The tool carrier of a handler is built on a crosswise box beam, 80 mm deep front to back and 180 mm high, with 10 mm walls and 15 mm outside corner radii. Both ends are open and need closing; 600 pieces a year.
- The part is welded on the beam's end face.
- An upright plate stands on the beam right at its end and twists it with about 5.5 kNm. The closed end should keep the box square there.
- In front of the beam, a round boss 64 mm across lies beside the end face. Its nearest point is 8 mm from the plane of the beam's front, so nothing may project forward.
- Behind the beam there is free room for 60 mm.
- Air must escape during welding.

I close the end with a flat 12 mm S355 plate, a little thicker than the beam's own walls. It ties all four walls together and stops the box from going out of square under the twist. Laser cutting gives the outline and the hole in one operation.

The plate is 118 x 180 mm. Front, top and bottom edges are flush with the beam, so the boss keeps its 8 mm. At the back it runs 38 mm past the beam, which gives a ledge for a full fillet weld. The upper front corner has a 14 mm radius, close to the beam's own, and the free rear corners are rounded by 20 and 6 mm.

A 12 mm hole sits on the beam's centre line, 33 mm above its underside. It opens into the hollow, clear of the 10 mm floor, and lets hot air out while the last weld is closed.

The part in CadQuery (millimetres):

```python
"""Carrier end.

The origin lies 153 mm behind the plane of the beam's front, 233 mm above the beam's underside
and halfway through the plate's thickness; x points to the back, z up.
"""

import cadquery as cq

CARRIER_FRONT = -153
CARRIER_LOW = -233
CARRIER_TOP = -53

thick = 12
holes = [(-113, -200, 12)]

part = (
    cq.Workplane("XZ")
    .polyline([(CARRIER_FRONT, CARRIER_LOW), (-35, CARRIER_LOW), (-35, CARRIER_TOP), (CARRIER_FRONT, CARRIER_TOP)])
    .close()
    .extrude(thick / 2, both=True)
    .edges(">X and <Z").fillet(6)
    .edges(">X and >Z").fillet(20)
    .edges("<X and >Z").fillet(14)
)

for x, y, d in holes:
    part = part.cut(cq.Workplane("XZ").center(x, y).circle(d / 2).extrude(thick, both=True))

result = part
```
